Just above the knee, the inner side of the wearer's thigh rests against a bent metal sheet. This pad lines that sheet.

The sheet's face is flat. Measure u along its upper fold toward the knee, from the fold's knee end, and v away from the fold. Its corners (u, v), in mm:
- (-72, 0), (0, 0), (21.7, 31.8), (13.7, 72);
- (0.7, 69.5), rounded to 15 mm;
- (-60, 14), rounded to 10 mm.

Requirements:
- Along the line from (21.7, 31.8) to (13.7, 72) the sheet begins to bend away from the leg, by 25° and with a radius of 4.4 mm on the leg's side. Another pad, also 6 mm thick, begins where the bend ends, 1.9 mm further on. The two must meet without a gap.
- The sheet's rear and lower edges must not touch the leg from v = 15 onward.
- It may take up to 10 mm of the leg's room.
- It is pressed and rubbed at every step, through trousers wet with sweat.
- 40 a year, half of them for the other leg.

What hurts here is the sheet's edge, not its flat face, so the pad has to be larger than the metal behind it. Faced foam, 6 mm thick, cushions the leg and keeps within the 10 mm of room. It is cut flat, and the same outline turned over serves the other leg.

The rear and lower edges stand 4 to 8 mm over the sheet. At the bend the pad runs on over the line to the bend's middle, and stands at least 4 mm past the sheet at both ends of the line. It starts 14 mm below the fold, just above where the edges must be covered.

Round the bend, square ends on the two pads would leave a slot, 1.9 mm wide at the sheet and 4.5 mm at the leg. This pad's end is therefore slanted by 12.5°, half the bend's angle, and runs on over the bend by 1 mm at the sheet and 2.3 mm at the leg's side. That closes only half of the slot: as long as the next pad begins with a square end where the bend ends, 1 mm stays open at the sheet and 2.3 mm at the leg, and the two do not meet. Before any are cut, the next pad must get the same slant and the same run toward this pad, so that the two close on each other over the bend's middle. A finished pad does not serve the other leg when turned over, as its longer face would lie on the sheet: only the outline is turned over, and the slant is cut so that the longer face is again the leg's.

The lower rear corner has a 15 mm radius like the sheet's, which keeps the overhang even round it. The other corners have 2 or 3 mm, so that no sharp tip can peel.

The part in CadQuery (millimetres):

```python
"""Cheek pad for the right leg; the left leg's is its mirror image."""

import math
import cadquery as cq

PLAY = 0.1  # end play at each bush flange
FLANGE = 1  # thickness of a bush's flange
HIP_SHOULDER = 20
PANEL_T = 2
FRAME_T = HIP_SHOULDER - 2 * (FLANGE + PLAY)
FRAME_TOP = 96
FRAME_IN = PANEL_T + FRAME_T
HOOD_T, HOOD_R, HOOD_TOP_W, HOOD_IN = 1.9, 2.5, 60, 142
WALL_IN = FRAME_IN + HOOD_T  # the hood's face toward the wearer
HOOD_SHOULDER = FRAME_TOP - HOOD_T - HOOD_R  # where the first bend begins
HOOD_SLOPE, HOOD_FLARE = 25, 25  # the facet falls toward the inner side, and the upright cheek opens toward the hip, for thighs to 170 across
HOOD_HEM = (286, 350)
HOOD_TAB_X, HOOD_TAB_Z = 376, (-7, 34)  # where the cheek turns parallel to the wall again
THIN_PAD_T, PAD_OVER, CHEEK_PAD_DROP = 6, 4, 14  # the inner pads stand over the sheet's edges


def polar(r, degrees):
    return r * math.cos(math.radians(degrees)), r * math.sin(math.radians(degrees))


def side(y):
    """The plane at y whose normal points away from the wearer; its axes are x and z."""
    return cq.Plane(origin=(0, y, 0), xDir=(1, 0, 0), normal=(0, -1, 0))


def shifted(points, x=0, z=0):
    return [(a + x, b + z) for a, b in points]


def bend_axis(place, edge, angle):
    """The axis of a bend on an edge (x, y, turn) of the face at place, and its height over that face. A negative angle folds toward the wearer."""
    high = -HOOD_R if angle < 0 else HOOD_T + HOOD_R
    return place * cq.Location((*edge[:2], high), (0, 0, 1), edge[2]), high


def folded(place, edge, angle):
    """Where the flange beyond that bend begins."""
    pivot, high = bend_axis(place, edge, angle)
    return pivot * cq.Location((0, 0, 0), (1, 0, 0), angle) * cq.Location((0, 0, -high))


def cheek_y(x):
    return HOOD_IN - HOOD_T + (HOOD_TAB_X - x) * math.tan(FLARE)


def on_hem(x):
    """Where the facet ends at the cheek's bend."""
    facet_y = FACET_AT.toTuple()[0][1]
    return shifted([polar(HOOD_R * math.tan(math.radians(HEM_ANGLE) / 2), -90 - HEM_TURN)], x, (cheek_y(x) - facet_y) / math.cos(SLOPE))[0]


def on_cheek(x, z, *radius):
    """A corner on the cheek, from its place in the thigh's side view."""
    return (*cq.Plane(CHEEK_AT).toLocalCoords(cq.Vector(x, cheek_y(x), z)).toTuple()[:2], *radius)


SLOPE, FLARE = math.radians(HOOD_SLOPE), math.radians(HOOD_FLARE)
HEM_TURN, HEM_ANGLE = math.degrees(math.atan(math.tan(FLARE) / math.cos(SLOPE))), math.degrees(math.acos(math.sin(SLOPE) * math.cos(FLARE)))
HEM_L, HEM_RISE = (HOOD_HEM[1] - HOOD_HEM[0]) / math.cos(math.radians(HEM_TURN)), math.degrees(math.asin(math.sin(math.radians(HEM_TURN)) * math.sin(SLOPE)))
CHEEK_END = HOOD_TAB_X - (HOOD_T + HOOD_R) * math.tan(FLARE / 2) * math.cos(FLARE)
WALL_AT, TOP_EDGE, FACET_EDGE = cq.Location(side(WALL_IN)), (0, HOOD_SHOULDER, 0), (0, HOOD_TOP_W, 0)
FACET_AT = folded(folded(WALL_AT, TOP_EDGE, -90), FACET_EDGE, -HOOD_SLOPE)
CHEEK_EDGE = (*on_hem(HOOD_HEM[1]), -HEM_TURN)
CHEEK_AT = folded(FACET_AT, CHEEK_EDGE, -HEM_ANGLE)


def thin_pad(corners):
    """A pad with corners (x, y, radius), half its thickness to each side of the XY plane."""
    cushion = cq.Workplane("XY").polyline([c[:2] for c in corners]).close().extrude(THIN_PAD_T / 2, both=True)
    for x, y, radius in corners:
        cushion = cushion.edges(cq.selectors.NearestToPointSelector((x, y, 0))).fillet(radius)
    return cushion


low, high = HOOD_TAB_Z[0] - PAD_OVER, HOOD_TAB_Z[1] + PAD_OVER

PAD_END = HOOD_TAB_X + THIN_PAD_T * math.tan(FLARE / 2)  # a little beyond the slanted end, which is cut from it

cushion = thin_pad([(-HEM_L, CHEEK_PAD_DROP, 2), (8, CHEEK_PAD_DROP, 3), on_cheek(PAD_END, high, 3), on_cheek(PAD_END, low, 3), on_cheek(CHEEK_END - 14, low, 15)])

# The upper face lies on the sheet. The end leans by half the bend's angle, to meet a like end on the next pad over the bend's middle
end_at = cq.Location((*on_cheek(HOOD_TAB_X, 0), THIN_PAD_T / 2), (0, 0, 1), HEM_RISE) * cq.Location((0, 0, 0), (0, 1, 0), -HOOD_FLARE / 2)
end = cq.Workplane(cq.Plane(end_at)).box(THIN_PAD_T, 100, 3 * THIN_PAD_T, centered=(False, True, True))

result = cushion.cut(end)
```
